In a mower's deck lift, this pin joins a 6 mm thick hanger to an 8 mm thick lever arm at the top, and to a deck lug of the same thickness at the bottom, which makes 1,200 a year. The holes are 12 mm in the hanger's upper end, and 12.3 mm in arm and lug and across the hanger's lower slot; the plates need 1 mm of total side play, and the frame's rail passes 10 mm from the arm's outer face. At the top, the arm also swings past the lift actuator's motor, which comes within 6 mm of that face. It turns slowly through part of a turn and carries up to 750 N, across from one plate to the other, in wet and dirt, and must come out with hand tools.

A headed pin with an E-clip goes in from one side and comes out with a screwdriver. It is drawn out towards the rail, which leaves too little room for its 19 mm shank, so the deck is first lowered onto low blocks, which brings both pins below the rail. The head is 17 mm in diameter and only 3 mm thick, so it passes the rail with 7 mm to spare and the actuator's motor with 3 mm.

The grip is 8 + 6 + 1 = 15 mm, from under the head to the clip's groove. The groove is 9 mm in diameter, and 3 mm of pin, 2.5 mm of it at full diameter, stands beyond it to hold the clip.

The shank is 11.94 mm, a running fit in the 12 mm hole. The two plates pull about 7.5 mm apart, so bending is 750 × 7.5 = 5.6 N·m, or 5,600 / 167 = 34 MPa. Wear and fit therefore matter more than strength, and C45 is harder than mild steel without heat treatment. It is turned complete from bar and zinc plated.

The part in FreeCAD (millimetres):

```python
"""Hanger pin."""

import FreeCAD as App
import Part
from FreeCAD import Vector

EDGE = 0.5  # lead-in on turned edges
EYE_D = 8
ARM_T = 8
HANGER_T = 6
PIN_D = 12
PLAY, PIN_HEAD = 0.5, 3
CLIPS = {PIN_D: (9, 18.5, 1.1), EYE_D: (6, 12, 0.7)}  # DIN 6799: groove, outside, thickness
HANGER_GRIP = ARM_T + HANGER_T + 2 * PLAY


def turned(*profile):
    """A solid of revolution about z from corners (radius, z)."""
    points = [Vector(r, 0, z) for r, z in profile]
    face = Part.Face(Part.makePolygon(points + points[:1]))
    return face.revolve(Vector(0, 0, 0), Vector(0, 0, 1), 360)


def pin_profile(d, grip):
    """From the tip to the head, which bears on z = 0."""
    r, head, (groove, _, t) = d / 2 - 0.03, d / 2 + 2.5, CLIPS[d]
    end = -grip - (t + 0.05 + 3)
    seat = [(r, end + 3), (groove / 2, end + 3), (groove / 2, -grip), (r, -grip)]
    return [(r - EDGE, end), (r, end + EDGE), *seat, (r, 0), (head, 0), (head, PIN_HEAD - EDGE), (head - EDGE, PIN_HEAD)]


profile = pin_profile(PIN_D, HANGER_GRIP)

result = turned((0, profile[0][1]), *profile, (0, PIN_HEAD))
Part.show(result)
```
